This hub carries and drives one wheel of a concreting robot, in slurry. From the bearing housing's inboard face, two 32007 taper rollers (35 × 62 × 18) sit at 16 to 34 and 47 to 65 mm, with a spacer between their cones, clamped by an M35 × 1.5 locknut at 5 to 16 mm. A 45 mm bore lip seal lies at 68 to 76 mm, and a V-ring for shafts of about 67 mm seals against the housing's outer face at 76 mm. The reducer's 6 × 21 × 25 splined shaft reaches in to 40 mm. The wheel bolts on at 95 mm with four M10 studs on a 110 mm circle and a 60 mm pilot; its tyre is centred at 160 mm. Peak torque is 240 N m and a jolt gives 3.1 kN; 800 hubs a year.

One piece has to hold bearings, seals, spline and wheel on a common axis. I turn it from 42CrMo4 bar, cutting journal, seal lands, thread and shaft bore in one chucking.

- The 35 mm journal ends in a shoulder at 65 mm, against which the locknut clamps both bearings.
- Beyond it come a 45 mm land for the lip seal and a 67 mm land for the V-ring.
- The flange is 138 mm across and 12 mm thick, with 10.5 mm holes for pressed-in studs.
- The spline is 40 mm long. Behind it the bore opens to 28 mm, so a broach passes straight through.

The thinnest loaded section is at the shoulder, 35 mm outside and 28 mm inside. The jolt bends it with 3,100 × 95 = 295 N m, or 119 MPa; with peak torque the combined stress is about 145 MPa. That is nominal: at a sharp inner corner of the shoulder, a turning shaft can crack. So this corner has a 0.8 mm radius, which clears the bearing's 1 mm corner; the notch still raises bending 2.2 times and shear 1.9 times, to a combined peak of about 305 MPa, against a yield of 550 MPa for quenched and tempered bar of this size. Zinc plating protects the unmasked faces.

The model, in CadQuery:

```python
"""Hub."""

import cadquery as cq

LEAD_IN = 0.5
STUD_CIRCLE, WHEEL_PILOT = 110, 60
HOUSING_L = 76
BEARING_BORE = 35
BEARINGS_TO = 65
SHOULDER_R = 0.8  # clears the bearing's 1 mm corner
SEAL_BORE = 45
V_RING_LAND = 67
HUB_NOSE, HUB_FACE, HUB_FLANGE_D, HUB_FLANGE, HUB_PILOT = 4, 95, 138, 12, 6
HUB_SPLINED, HUB_HOLLOW_D, HUB_RELIEF, STUD_HOLE = 40, 28, (32.5, 15, 18), 10.5
SHAFT_D = 21
SPLINES = 6
SPLINE_D = 25
SPLINE_W = 5


def groove(diameter, start, end):
    """A square groove round z, down to the given diameter."""
    return cq.Workplane("XY", origin=(0, 0, start)).circle(diameter).circle(diameter / 2).extrude(end - start)


def hub_profile():
    journal, back, end = BEARING_BORE / 2, HUB_FACE - HUB_FLANGE, HUB_FACE + HUB_PILOT
    seal, land, step = SEAL_BORE / 2, V_RING_LAND / 2, HOUSING_L + 1
    outside = [(journal - 1.2, HUB_NOSE), (journal, HUB_NOSE + 1.2), (journal, BEARINGS_TO), (seal - 1, BEARINGS_TO), (seal, BEARINGS_TO + 2),
        (seal, step), (land - LEAD_IN, step), (land, step + LEAD_IN), (land, back)]
    flange = [(HUB_FLANGE_D / 2 - 1, back), (HUB_FLANGE_D / 2, back + 1), (HUB_FLANGE_D / 2, HUB_FACE - 1), (HUB_FLANGE_D / 2 - 1, HUB_FACE),
        (WHEEL_PILOT / 2, HUB_FACE), (WHEEL_PILOT / 2, end - 1), (WHEEL_PILOT / 2 - 1, end)]
    inside = [(HUB_HOLLOW_D / 2 + LEAD_IN, end), (HUB_HOLLOW_D / 2, end - LEAD_IN), (HUB_HOLLOW_D / 2, HUB_NOSE + HUB_SPLINED),
        (SHAFT_D / 2, HUB_NOSE + HUB_SPLINED), (SHAFT_D / 2, HUB_NOSE + LEAD_IN), (SHAFT_D / 2 + LEAD_IN, HUB_NOSE)]
    return outside + flange + inside


hub = (
    cq.Workplane("XZ")
    .polyline(hub_profile())
    .close()
    .revolve(360, (0, 0), (0, 1))
    .edges("%CIRCLE")
    .filter(lambda e: abs(e.Center().z - BEARINGS_TO) < 0.01 and abs(e.radius() - BEARING_BORE / 2) < 0.01)
    .fillet(SHOULDER_R)
    .cut(groove(*HUB_RELIEF))
)

# each bar cuts two opposite spline grooves
bar = cq.Workplane("XY", origin=(0, 0, HUB_NOSE)).rect(SPLINE_D, SPLINE_W).extrude(HUB_SPLINED)
for k in range(SPLINES // 2):
    hub = hub.cut(bar.rotate((0, 0, 0), (0, 0, 1), 360 * k / SPLINES))

studs = (
    cq.Workplane("XY", origin=(0, 0, HUB_FACE - HUB_FLANGE))
    .polarArray(STUD_CIRCLE / 2, 45, 360, 4)
    .circle(STUD_HOLE / 2)
    .extrude(HUB_FLANGE)
)

result = hub.cut(studs)
```
